Design the arm that carries a quadcopter's front right motor and folds 107° rearward.

Datum: fold axis, x out along the arm, z up. A separate cover closes the underside from z = 0 to 1.6; its screws are at x = 24 and 77.15, and at (113.85, ±6.7).
- Body spigot: 10.2 mm up to z = 3.1, then tapered to its end at 3.5. Upper bearing: 7.8 mm hole, z = 9.2 to 11.4, with a keyway for the leads' plug, 2.5 mm wide and reaching 5.7 mm from the axis.
- Motor: axis x = 107.15, face z = 10, base 19 mm, bell 21 mm from z = 12.9, three M2 threads on a 12 mm circle.
- Body stops: 5.4 mm from the arm's centre line, ahead of it when open, inboard of it when folded.
- Detent spring: nose radius 1.75 mm, inboard at 157.5° to the open arm, seating 6.55 mm from the axis.
- Three 1.1 mm leads run hidden from motor to body through the hinge; plug 9 × 2.2 mm.

Lift 2.2 N, reaction torque 0.027 N m. 20,000 yearly.

The arm is a beam, a hinge and a cable duct, so I make it an inverted channel in ABS. Open below, it moulds without slides and takes the leads before the cover closes it.

The beam is 10.6 mm wide with 1.6 mm walls. Its top is at z = 13.1 near the root and falls to 10.1 toward the motor. The side walls thicken to 2.5 mm at the knuckle, where the channel is lowest. There lift gives 2.2 N × 96 mm = 211 N mm, and about 4 MPa.

The knuckle has a 10.4 mm bore for the spigot. Above it stands a 7.6 mm journal with a 4.6 mm bore, slotted 9.4 × 2.5 mm for the plug. Two notches take the spring, whose nose sinks in by 0.45 mm. Each lies slightly past its stop, so the spring presses the arm home.

The motor sits on a 1.4 mm floor in a 21.8 mm recess, with two cooling holes. Bosses inside take the cover's screws.

The part in CadQuery (millimetres):

```python
"""Front right arm."""

import math
import cadquery as cq

THIN = 1.2  # wall of the motor's pod
DRAFT = 1.0
RIB_DRAFT = 0.6
PILOT_D = 1.35
BOSS_D = 3.8
PILOT_DEPTH = 4.6
MOTOR_X, MOTOR_Y = 135, 108
FRONT_HINGE = (36, 67)
FRONT_FOLD = 107  # until the arm lies along the body
FRONT_L = math.dist(FRONT_HINGE, (MOTOR_X, MOTOR_Y))
FRONT_A = math.degrees(math.atan2(MOTOR_Y - FRONT_HINGE[1], MOTOR_X - FRONT_HINGE[0]))
KNUCKLE_R, KNUCKLE_BORE, KNUCKLE_ROOF = 7, 10.4, 2
JOURNAL_D, JOURNAL_BORE, JOURNAL_H = 7.6, 4.6, 2.4
KEYWAY = 2.5
JOURNAL_KEYWAY = 4.7
NOTCH_DEPTH, NOTCH_R, NOTCH_FLANK = 0.45, 2.6, 32  # the leaf's nose sinks so deep, and bears on the flank at this angle while the arm is on its stop
LEAF_T = 0.35
LEAF_PLAY = 0.1
LEAF_R = 1.4
NOTCH_SLACK = NOTCH_R - LEAF_R - LEAF_T
NOTCH_AT = KNUCKLE_R - NOTCH_DEPTH + LEAF_R + LEAF_T + NOTCH_SLACK * math.cos(math.radians(NOTCH_FLANK))
NOTCH_LEAD = math.degrees((NOTCH_SLACK * math.sin(math.radians(NOTCH_FLANK)) + LEAF_PLAY) / NOTCH_AT)  # past each stop, so that the leaf presses the arm onto it
COVER_T = 1.6
ARM_WALL, ROOT_WALL, ROOT_L = 1.6, 2.7, (13, 21)  # the side walls thicken toward the knuckle
POD_SCREW = (6.7, 6.7)  # from the motor: two more screws for the cover, which has a foot here that takes knocks
POD_R, POD_RECESS, POD_FLOOR, POD_RIM = 12.3, 10.9, 1.4, 2.5
ARM_EDGE_R = 1.5
HALF, KNUCKLE, SEAT, FLARE = 5.3, 9, 10, (17, 9.4)
TOP = [(0, 8.7, 0), (11, 8.7, 3), (16.5, 13.1, 3), (FRONT_L - 17, 10.1, 20), (FRONT_L - 4, 12.3, 0)]
COVER_SCREWS = (24, 30)
CUP_H = 2.8
MOUNT_R = 6
MOTOR_VENT = 3.6


def slope(degrees):
    return math.tan(math.radians(degrees))


def rectangle(x0, y0, x1, y1, r=0):
    return [(x0, y0, r), (x1, y0, r), (x1, y1, r), (x0, y1, r)]


def inset(corners, by):
    """An outline of corners (x, y, radius) moved inward."""
    points = [cq.Vector(x, y) for x, y, _ in corners]
    hand = math.copysign(1, sum(a.cross(b).z for a, b in zip(points, points[1:] + points[:1])))
    moved = []
    for k, (p, (_, _, r)) in enumerate(zip(points, corners)):
        a, b = (p - points[k - 1]).normalized(), (points[(k + 1) % len(points)] - p).normalized()
        q = p + cq.Vector(-(a + b).y, (a + b).x) * (hand * by / (1 + a.dot(b)))
        moved.append((q.x, q.y, r and max(r - by * math.copysign(1, hand * a.cross(b).z), 0.2)))
    return moved


def outline(corners, workplane):
    """A closed wire of lines and corner arcs."""
    points = [cq.Vector(x, y) for x, y, _ in corners]
    wire = workplane
    for k, (p, (_, _, r)) in enumerate(zip(points, corners)):
        start = p
        if r:
            a, b = (points[k - 1] - p).normalized(), (points[(k + 1) % len(points)] - p).normalized()
            half = math.acos(a.dot(b)) / 2
            start = p + a * (r / math.tan(half))
            middle = p + (a + b).normalized() * (r / math.sin(half) - r)
            end = p + b * (r / math.tan(half))
        wire = wire.lineTo(start.x, start.y) if k else wire.moveTo(start.x, start.y)
        if r:
            wire = wire.threePointArc((middle.x, middle.y), (end.x, end.y))
    return wire.close()


def drafted(corners, root, tip, draft=DRAFT):
    """An outline at height root that narrows toward tip."""
    wide = outline(corners, cq.Workplane(origin=(0, 0, root)))
    narrow = outline(inset(corners, abs(tip - root) * slope(draft)), cq.Workplane(origin=(0, 0, tip)))
    return cq.Workplane(obj=cq.Solid.makeLoft([wide.val(), narrow.val()], True))


def peg(x, y, root, tip, d, draft=RIB_DRAFT):
    """A boss, or a core pin, of diameter d at its tip."""
    height = abs(tip - root)
    return cq.Workplane(obj=cq.Solid.makeCone(
        d / 2 + height * slope(draft), d / 2, height, cq.Vector(x, y, root), cq.Vector(0, 0, math.copysign(1, tip - root))))


def arm_beam(by=0.0):
    """The beam from knuckle to pod: its plan, drafted, under its side view."""
    under = -6 - by
    side = [(1 - by, HALF, 0), (FRONT_L - FLARE[0], HALF, 14), (FRONT_L - 6, FLARE[1], 0)]
    plan = inset([*((x, -y, r) for x, y, r in side), *side[::-1]], by - (COVER_T - under) * slope(DRAFT))
    view = inset([(-5, -20, 0), (-5, TOP[0][1], 0), *TOP[1:], (FRONT_L - 4, -20, 0)], by)
    return drafted(plan, under, 20).intersect(outline(view, cq.Workplane("XZ")).extrude(20, both=True))


cover_screws = [(COVER_SCREWS[0], 0), (FRONT_L - COVER_SCREWS[1], 0)]
pod_screws = [(FRONT_L + POD_SCREW[0], s * POD_SCREW[1]) for s in (1, -1)]

beam = (
    arm_beam()
    .edges()
    .filter(lambda e: e.BoundingBox().zmin > 0 and abs(e.Center().y) > 1)
    .fillet(ARM_EDGE_R)
)
knuckle = peg(0, 0, -7, KNUCKLE, 2 * KNUCKLE_R - 0.1)
pod = peg(FRONT_L, 0, -7, SEAT + POD_RIM, 2 * POD_R - 0.3, DRAFT)

# hollow journal on the knuckle, with a lead-in
journal = (
    cq.Workplane(origin=(0, 0, KNUCKLE - 1))
    .circle(JOURNAL_D / 2)
    .extrude(JOURNAL_H + 1)
    .faces(">Z")
    .chamfer(0.3)
)
arm = beam.union(knuckle).union(pod).union(journal)

# channel, with bosses for the cover
channel = arm_beam(ARM_WALL).intersect(drafted(rectangle(-5, -20, FRONT_L - POD_R, 20), -20, 20))
for x, y in cover_screws:
    channel = channel.cut(peg(x, y, 16, CUP_H, BOSS_D - 0.3))
inner, (thick_to, thin_from) = HALF - ROOT_WALL, ROOT_L
for s in (1, -1):
    cheek = [(-3, s * inner, 0), (thick_to, s * inner, 0), (thin_from, s * (inner + 1.5), 0), (thin_from, s * 8, 0), (-3, s * 8, 0)]
    channel = channel.cut(drafted(cheek, 16, -9, RIB_DRAFT))
room = peg(FRONT_L, 0, -7 - THIN, SEAT - POD_FLOOR, 2 * (POD_R - THIN) - 0.2, DRAFT)
for x, y in pod_screws:
    room = room.cut(peg(x, y, SEAT, COVER_T, BOSS_D - 0.3))
arm = arm.cut(channel).cut(room).cut(peg(0, 0, -7, KNUCKLE - KNUCKLE_ROOF, KNUCKLE_BORE - 0.1, 0.5))

# It opens the channel into the room under the motor.
lead_passage = drafted(rectangle(FRONT_L - 18, -3.5, FRONT_L - 9, 3.5), -8.5, SEAT - POD_FLOOR - 0.1)
# The way for the motor's leads and their plug through the floor of its pod.
window = [(-10.6, 2.6), (-9.4, 5), (-5.6, 5)]
lead_window = drafted([(FRONT_L + x, s * y, 0) for s in (1, -1) for x, y in window[::s]], -8, SEAT + 0.6)
arm = arm.cut(lead_passage).cut(lead_window)

# the cored holes for thread-forming screws
arm = arm.cut(cq.Workplane(origin=(0, 0, CUP_H)).pushPoints(cover_screws).circle(PILOT_D / 2).extrude(PILOT_DEPTH))
arm = arm.cut(cq.Workplane(origin=(0, 0, COVER_T)).pushPoints(pod_screws).circle(PILOT_D / 2).extrude(PILOT_DEPTH))

arm = arm.cut(cq.Workplane().circle(JOURNAL_BORE / 2).extrude(KNUCKLE + JOURNAL_H))
keyway = (
    cq.Workplane(origin=(0, 0, KNUCKLE - 3))
    .rect(2 * JOURNAL_KEYWAY, KEYWAY)
    .extrude(JOURNAL_H + 3)
    .edges("|Z")
    .fillet(0.5)
)
arm = arm.cut(keyway)  # it ends inside the knuckle's ring

# motor seat: 3 x M2 on a 12 mm circle
arm = arm.cut(peg(FRONT_L, 0, SEAT + 6, SEAT, 2 * POD_RECESS, DRAFT))
motor_holes = (
    cq.Workplane(origin=(FRONT_L, 0, SEAT))
    .circle(2.75)
    .polarArray(MOUNT_R, 0, 360, 3)
    .circle(1.1)
    .polarArray(MOUNT_R, -60, 120, 2)
    .circle(MOTOR_VENT / 2)
    .extrude(-POD_FLOOR)
)
arm = arm.cut(motor_holes)

# detent notches, open and folded, with a lead-in for the leaf
notch = peg(NOTCH_AT, 0, KNUCKLE + 1, 0, 2 * NOTCH_R - 0.1, 0.5).union(
    peg(NOTCH_AT, 0, KNUCKLE + 0.1, KNUCKLE - 0.8, 2 * NOTCH_R - 0.1, 25))
for turn in (NOTCH_LEAD, -FRONT_FOLD - NOTCH_LEAD):
    arm = arm.cut(notch.rotate((0, 0, 0), (0, 0, 1), 180 - FRONT_A - turn))

# a ridge on the root
arm = arm.union(drafted(rectangle(17.5, 1.2, 30, 3.6, 0.8), 12, 13.6, 8))

# all that lies below the arm's underside
underside = cq.Workplane(origin=(60, 0, COVER_T)).rect(200, 80).extrude(-60)
result = arm.cut(underside)
```
